This panel closes the box at the foot of a stair climber's column and carries the attendant's controls. Datum: the column's axis.

- Box: open top from 28 mm ahead to 95 mm behind, 76 mm to each side. Its rear corners have a 6 mm outer radius.
- The column, a 40 mm square tube with 4 mm corners, passes through and is pulled out upward for transport.
- Four M4 threads in the box: 14 mm ahead and 82 mm behind, 67 mm to each side.
- To be fitted: a key switch (19 mm), a charge gauge (cut-out 20 × 42), a rocker switch (28.5 × 22) and two GX16 sockets (16 mm thread, 18 mm nuts). The snap-in parts suit panels of 2 mm.
- Light hand loads, wet gloves, 300 a year.

The snap-in switches settle the thickness: 2 mm. Mild steel at that gauge is stiff enough for pushing keys and plugs, and one laser cut makes the outline and every opening, so I keep the panel flat and powder-coat it.

The outline follows the box, 123 × 152 mm, with 6 mm corners at the rear. The column's opening is 42 mm square, which leaves 1 mm all round for pulling the tube out.

The gauge lies across the middle behind the column, where it can be read from the handles. Key switch and charging socket sit on either side of it, the rocker and the column's own socket beside the column. At least 8 mm of sheet stays between neighbouring openings, and the sockets' nuts clear the gauge's rim. The screw holes are 4.5 mm, a clearance size for M4.

The model, in CadQuery:

```python
"""Lid. The column's axis is at x = 714, y = 0; x runs to the rear, and z = 0 is the underside, which lies on the box."""

import cadquery as cq

SIDES = (-1, 1)  # signs of y for the two rows of screws
SHEET = 2
PLATE = 3
CLEAR = {3: 3.4, 4: 4.5, 5: 5.5, 6: 6.6, 8: 9, 10: 11}  # clearance holes, ISO 273
COLUMN_X = 714
COLUMN = 40
TUBE_R = 4
BOX_X = (686, 809)
BOX_Y = 76
LID_SCREWS = ((700, 796), 67)
KEY_AT, CHARGE_AT, GAUGE_AT, SPEED_AT, PLUG_AT = (782, 36), (766, -42), (762, -4), (718, -44), (722, 50)  # on the lid: x, y
GX_HOLE = 16.2
KEY_HOLE = 19.2
GAUGE_CUT = (20, 42)
BIG_ROCKER_CUT = (28.5, 22)

column = (
    cq.Workplane("XY")
    .center(COLUMN_X, 0)
    .rect(COLUMN + 2, COLUMN + 2)
    .extrude(SHEET)
    .edges("|Z")
    .fillet(TUBE_R)
)

lid = (
    cq.Workplane("XY")
    .moveTo(sum(BOX_X) / 2, 0)
    .rect(BOX_X[1] - BOX_X[0], 2 * BOX_Y)
    .extrude(SHEET)
    .edges("|Z and <X")
    .fillet(1)
    .edges("|Z and >X")
    .fillet(2 * PLATE)
    .cut(column)
    .faces(">Z")
    .workplane(origin=(0, 0, SHEET))
    .pushPoints([GAUGE_AT])
    .rect(*GAUGE_CUT)
    .cutThruAll()
    .pushPoints([SPEED_AT])
    .rect(*BIG_ROCKER_CUT)
    .cutThruAll()
    .pushPoints([CHARGE_AT, PLUG_AT])
    .hole(GX_HOLE)
    .pushPoints([KEY_AT])
    .hole(KEY_HOLE)
    .pushPoints([(x, s * LID_SCREWS[1]) for x in LID_SCREWS[0] for s in SIDES])
    .hole(CLEAR[4])
)

result = lid
```
